Lower half of the case round a cross shaft that takes a pool cleaner's turbine drive to one track. Origin on the shaft's axis at the machine's middle; y outward, z up.

- Two ball bearings, 22 across and 6 wide, start at y 57 and 104. The inner one locates the shaft.
- A gear 38.8 across fills y 45 to 52; a bevel gear 22.6 across, y 88 to 97.
- From below at y 83.5 comes another bevel gear and its round housing, 26.6 across at its top, z −14.
- A matching cover closes the case at z 0.
- Deck posts, 8 across, end at z −2.5, at x ±20, y 64 and 92, for 3.5 mm screws.
- The gearbox wall stands at y 105.6, with a 27.2 mm hole round the shaft.

At stall the gear teeth carry 43 N and the bevels 93 N. Flooded, gritty, no sunlight. 200,000 a year.

The shaft should drop in complete with its gears, so the case splits on the axis and this half is an open trough. That also lets it draw straight from the mould, without slides. ABS is stiff enough and never sees the sun.

The walls are about 2.5 mm and follow the parts: radius 20.5 round the large gear, 1.1 mm clear of its teeth, then 12.8 round the bevels. Each bearing lies in a half seat of 11 mm radius. The inner seat has shoulders on both sides, 6.05 apart, and so fixes the shaft endwise; the outer has one, on its inboard side. The shoulders' lips, of 9.3 mm radius, hold only the outer rings. They stand 2.8 mm or more off the turning parts and don't keep grit out, so the open bearings, with acetal races and glass balls, have to run in it and will wear.

A 2.5 mm flange rests on the four posts and takes their screws, which clamp the cover too. Its end stops the gearbox at y 105.6. Beyond it a round nose, 27 across, centres the gearbox in its hole. A 27.3 mm opening below lets in the upright drive.

CAD program (OpenSCAD, mm):

```openscad
// Shaft cradle.

$fn = 96;

THIN = 2.5;
DRAFT = 0.7;  // degrees, on ribs, bosses and bores
SIDES = [-1, 1];  // toward -x and +x
CLEAR = 3.9;
DRIVE_BEARING = [10, 22, 6];
SCRUBBER_Y = 83.5;
GEAR_SEAT_Y = 57;
MITRE_SEAT = 14;
CRADLE_X = 20;
CRADLE_Y = 64;
EAR_Y = 92;  // the outer pair of screws holds the gearbox too
CRADLE_SCREWS = [for (way = SIDES, y = [CRADLE_Y, EAR_Y]) [way * CRADLE_X, y]];
INPUT_Y = 124;

NOSE_END = INPUT_Y - MITRE_SEAT;
NOSE_SEAT_Y = NOSE_END - DRIVE_BEARING[2];

// A whole outline from its half at x > 0.
function both(half) = concat(half, [for (i = [len(half) - 1 : -1 : 0]) [-half[i][0], half[i][1]]]);

// A boss or cored hole, d across at its start.
module peg(d, start, end, draft = DRAFT) {
    h = end - start;
    translate([0, 0, start])
        cylinder(h = h, r1 = d / 2, r2 = d / 2 - h * tan(draft));
}

// The room of the cross shaft, or with t the outside of its wall, about y.
module shaft_room(t = 0) {
    a = GEAR_SEAT_Y;
    b = NOSE_SEAT_Y;
    r = DRIVE_BEARING[1] / 2;
    profile = t > 0
        ? [
            [0, 41.3], [2, 41.3], [22.8, 42.6], [22.8, 55],
            [r + t, 56.2], [r + t, 66], [15.2, 69], [15.2, b - 5],
            [r + t, b - 2.5], [r + t, NOSE_END - 0.8],
            [r + t - 0.6, NOSE_END], [0, NOSE_END]
        ]
        : [
            [0, 43.3], [2, 43.3], [20.5, 44.4], [20.5, 53],
            [9.3, 54], [9.3, a - 0.15], [r, a], [r, a + 6.05],
            [9.3, a + 6.2], [9.3, 65], [12.8, 70], [12.8, b - 6],
            [9.3, b - 2.5], [9.3, b - 0.15], [r, b],
            [r, NOSE_END + 1], [0, NOSE_END + 1]
        ];
    rotate([-90, 0, 0])
        rotate_extrude()
            polygon(profile);
}

module shaft_shell() {
    difference() {
        union() {
            // the lower half of the wall
            difference() {
                shaft_room(THIN);
                translate([-50, 0, 0])
                    cube([100, 150, 50]);
            }
            translate([0, 0, -THIN])
                linear_extrude(THIN)
                    polygon(both([[21.5, 47], [25, 60], [25, 97], [19, 105.55]]));  // its end stops the gearbox
        }
        shaft_room();
        for (p = CRADLE_SCREWS)
            translate(p)
                peg(CLEAR, -4, 4, draft = 0);
    }
}

difference() {
    shaft_shell();
    translate([0, SCRUBBER_Y, 0])
        peg(27.3, -20, -4);
}
```
